It joins a landing leg to the underside of an aircraft's body plate. Datum: that underside, with x outward from the aircraft's centre and y fore and aft. M2.5 threads above the 1.5 mm plate are at x 50, y ±14.5; x 57, y ±19; and x 91.5, y ±19.

The leg is a 25 mm aluminium tube with a 0.5 mm wall. Its axis leaves the plate at x 62.4 and leans outward 25° from upright; the tube's top is 25.5 mm down that axis. A 4.1 mm hole goes through both its walls along y, 8 mm from that top. A 12 mm gimbal rail runs along y at x 77.5, its axis 12 mm below the plate, and must pass freely.

Worst landing: 140 N up at x 200, y 164, which also twists the leg by 9.7 N m. A skid may drag with 50 N, 295 mm below the plate. Outdoors; 4,000 a year.

Rail and leg cross in the same space, which calls for a moulded shape: PA6-GF30, with a side core for the leg.

A flange, 50 x 45 mm and 4 mm thick, spans all six threads. It is faced after moulding to lie flat. Its holes are 3.95 mm, for pressed-in metal sleeves, so the screws clamp on metal and stay tight as the nylon creeps. The barrel runs right up to the flange, and a head 34 mm wide braces it, with a passage round the rail that leaves 0.2 mm of play.

The leg's seat is 32.5 mm long. One 0.5 mm slit, closed by an M2.5 screw, takes up only 0.5 / π = 0.16 mm of diameter, so the seat is bored to 25 mm, the tube's own size. An M4 bolt across the tube takes the twist: 9,700 / 25 = 390 N at each wall.

CAD program (CadQuery, mm):

```python
"""Leg socket. The origin is where the leg's axis meets the plate's underside; X runs down the leg and Z along the rail."""

import math
import cadquery as cq

SIDE_PIVOT = 138  # from the centre
BELLY = 308  # underside of the bottom plate
DRAFT = 1
TUBE_D = 25
LEG_L, LEG_SPLAY = 290, 25
SKID_X = 200
RAIL_D = 12
RAIL_X = 77.5
RAIL_DROP = 12  # of their axes under the plate: hooks and grommets to 24 mm across go round them
SOCKET_BORE = TUBE_D
M25_CLEAR = 2.7
M4_CLOSE = 4.1
SEAT_Z, SEAT_AF, SEAT_H, SEAT_WELL = 2.7, 5.15, 2.1, 6.2  # a seat takes an M2.5 nut or a cap head alike
LUG_R, LUG_H = 4.3, SEAT_Z + SEAT_H
EAR_Y, EAR_FOOT, EAR_RISE = 16.8, (5.4, 5.2), 3.2  # a clamp ear: its screw from the tube's axis, half width and depth of its foot, height of its gussets
LIMITER_L = 4
LIMITER_HEAD = (6, 0.5)
LIMITER_HOLE = 3.95
SLIT_W, SAW_D = 0.5, 100  # slits are sawn so narrow that the ears meet before they are overstrained
CHEEK_T, CHEEK_GAP = 5, 33
CHEEK_Y = (CHEEK_GAP + CHEEK_T) / 2
CHEEK_SCREWS = (-46.5, -11)
TAIL_SCREW = -81
LEG_POST = (50, 14.5)
ROOT_DRAFT = 0.5
TEE_STOP = 10
FOOT_R = 13
LEG_RUN = (BELLY - FOOT_R) / math.cos(math.radians(LEG_SPLAY))  # from the skid's axis to the bottom plate
LEG_TOP_X = SKID_X - LEG_RUN * math.sin(math.radians(LEG_SPLAY))
SOCKET_SEAT = LEG_RUN - TEE_STOP - LEG_L
SOCKET_MOUTH, SOCKET_WALL, SOCKET_EAR, SOCKET_SAW = 58, 2, 52.5, (84, 35)
FLANGE_X, FLANGE_W, FLANGE_T, FLANGE_STOCK = (45.5, 95.5), 45, LIMITER_L, 0.5
HEAD_W, HEAD_WALL, RAIL_PLAY = 34, 2.2, 0.2  # the socket's head, through which the rail runs
LEG_BOLT_AT, LEG_BOLT_SEAT, LEG_BOLT_BOSS = 8, 15, 9  # from the leg's top; it takes the twist of a landing on one foot in shear, and its lock nut is only run up to the boss
RAIL_Z = BELLY - RAIL_DROP


def tan(angle):
    return math.tan(math.radians(angle))


def turned(x, y, angle):
    c, s = math.cos(math.radians(angle)), math.sin(math.radians(angle))
    return x * c - y * s, x * s + y * c


def taper(r, height, widen=DRAFT):
    """A drafted plug that stands on z = 0 and widens upward."""
    return cq.Workplane(obj=cq.Solid.makeCone(r, r + height * tan(widen), height))


def screw_seat():
    """The room of a clamp screw above the middle plane: clearance hole, hexagon seat and the well over it."""
    hexagon = (
        cq.Workplane(origin=(0, 0, SEAT_Z))
        .polygon(6, SEAT_AF / math.cos(math.radians(30)))
        .extrude(SEAT_H)
    )
    return (
        cq.Workplane()
        .cylinder(2 * SEAT_Z, M25_CLEAR / 2)
        .union(hexagon)
        .union(taper(SEAT_WELL / 2, 22).translate((0, 0, LUG_H)))
    )


def ear():
    """Both halves of a clamp ear round the screw's axis, before it is slit: it widens and rises towards the barrel, which lies at -y."""
    half, deep = EAR_FOOT
    tip = turned(LUG_R, 0, 12)
    gusset = (
        cq.Workplane("YZ")
        .workplane(offset=-half)
        .polyline([(LUG_R, LUG_H), (-1, LUG_H), (-deep, LUG_H + EAR_RISE), (-deep, 2 * LUG_H), (LUG_R, 2 * LUG_H)])
        .close()
        .extrude(2 * half)
    )
    return (
        cq.Workplane()
        .moveTo(*tip)
        .threePointArc((0, LUG_R), (-tip[0], tip[1]))
        .lineTo(-half, -deep)
        .lineTo(half, -deep)
        .close()
        .extrude(LUG_H + EAR_RISE, taper=2 * DRAFT)
        .cut(gusset)
        .mirror("XY", union=True)
    )


def both_seats():
    return screw_seat().mirror("XY", union=True)


def on_socket(x, z):
    """A place of the frame in the leg socket's sketch, whose leg runs along +X."""
    return turned(x - LEG_TOP_X, z - BELLY, 90 - LEG_SPLAY)


SOCKET_DOWN = (*turned(0, -1, 90 - LEG_SPLAY), 0)
SOCKET_LEVEL = (*turned(1, 0, 90 - LEG_SPLAY), 0)
TAIL_HOLE = (SIDE_PIVOT + TAIL_SCREW, CHEEK_Y)
CHEEK_HOLE = (SIDE_PIVOT + CHEEK_SCREWS[0], CHEEK_Y)
SOCKET_SCREWS = [(x, s * y) for x, y in (LEG_POST, TAIL_HOLE, CHEEK_HOLE) for s in (1, -1)]
FRAME = cq.Plane(origin=(*on_socket(0, 0), 0), xDir=SOCKET_LEVEL, normal=(0, 0, 1))  # the frame's x and z


def at_flange_screws(height):
    """The flange's screws on a level plane, looking down."""
    plane = cq.Plane(origin=(*on_socket(0, height), 0), xDir=SOCKET_LEVEL, normal=SOCKET_DOWN)
    return cq.Workplane(plane).pushPoints(SOCKET_SCREWS)


def under_plate(depth=0):
    """All the room that lies deeper than this under the plate."""
    plane = cq.Plane(origin=(0, 0, 0), xDir=SOCKET_LEVEL, normal=SOCKET_DOWN)
    return cq.Workplane(plane).workplane(offset=depth).rect(300, 300).extrude(150)


def turned_part(*profile):
    """A body of revolution about X."""
    return cq.Workplane().polyline(profile).close().revolve(360, (0, 0), (1, 0))


def socket_bore(bore):
    """The leg's seat, and above its shoulder the hollow through which the rail runs."""
    inner = TUBE_D / 2 - 1
    seat = turned_part(
        (SOCKET_SEAT, 0),
        (SOCKET_MOUTH, 0),
        (SOCKET_MOUTH, bore / 2 + 0.4),
        (SOCKET_MOUTH - 0.6, bore / 2),
        (SOCKET_SEAT, bore / 2),
    )
    return (
        turned_part((-TUBE_D / 2, 0), (SOCKET_SEAT, 0), (SOCKET_SEAT, inner), (-TUBE_D / 2, inner - 0.4))
        .intersect(under_plate(SOCKET_WALL))
        .union(seat)
    )


def rail_arch(half, top, corner=0):
    """A U round the rail, in the frame's x and z."""
    left, right, bottom = RAIL_X - half, RAIL_X + half, RAIL_Z - half
    arch = (
        cq.Sketch()
        .polygon([(right, top), (left, top), (left, bottom), (right, bottom), (right, top)])
        .vertices("<Y")
        .fillet(half - 0.2)
        .reset()
    )
    if corner:
        arch = arch.vertices(">Y").fillet(corner).reset()
    return arch


def socket_moulding(bore):
    """The leg runs along X, the rail along Z: the barrel goes up to the flange, and a head round the rail braces it."""
    r, low, top, window = TUBE_D / 2 + SOCKET_WALL, BELLY - FLANGE_T, BELLY + FLANGE_STOCK, RAIL_D / 2 + RAIL_PLAY
    barrel = turned_part((-r, 0), (SOCKET_MOUTH, 0), (SOCKET_MOUTH, r), (-r, r)).intersect(under_plate(1))
    flange = (
        cq.Workplane(FRAME)
        .polyline([(FLANGE_X[0], low), (FLANGE_X[1], low), (FLANGE_X[1], top), (FLANGE_X[0], top)])
        .close()
        .extrude(FLANGE_W / 2, taper=ROOT_DRAFT)
        .mirror("XY", union=True)
    )
    lands = at_flange_screws(low).circle(LIMITER_HEAD[0] / 2 + 0.2).extrude(-1)  # level lands for the sleeves' heads
    head = (
        cq.Workplane(FRAME)
        .placeSketch(rail_arch(window + HEAD_WALL, low + 1))
        .extrude(HEAD_W / 2, taper=DRAFT)
        .mirror("XY", union=True)
    )
    boss = taper(LEG_BOLT_BOSS / 2, LEG_BOLT_SEAT, -DRAFT).mirror("XY", union=True)
    rail_window = (
        cq.Workplane(FRAME)
        .placeSketch(rail_arch(window, low - 0.2, HEAD_WALL))
        .extrude(HEAD_W / 2 + 1, taper=-ROOT_DRAFT)
        .mirror("XY", union=True)
    )
    return (
        barrel.union(flange)
        .union(lands)
        .union(head)
        .union(boss.translate((SOCKET_SEAT + LEG_BOLT_AT, 0, 0)))
        .union(ear().translate((SOCKET_EAR, EAR_Y, 0)))
        .cut(both_seats().translate((SOCKET_EAR, EAR_Y, 0)))
        .cut(rail_window)
        .cut(socket_bore(bore))
    )


limiter_holes = at_flange_screws(BELLY).circle(LIMITER_HOLE / 2).extrude(FLANGE_T)
leg_bolt = cq.Workplane(origin=(SOCKET_SEAT + LEG_BOLT_AT, 0, 0)).cylinder(2 * LEG_BOLT_SEAT, M4_CLOSE / 2)
saw_cut = cq.Workplane(origin=(*SOCKET_SAW, 0)).cylinder(SLIT_W, SAW_D / 2)

result = (
    socket_moulding(SOCKET_BORE)
    .intersect(under_plate())  # the flange is faced flat
    .cut(limiter_holes)
    .cut(leg_bolt)
    .cut(saw_cut)
)
```
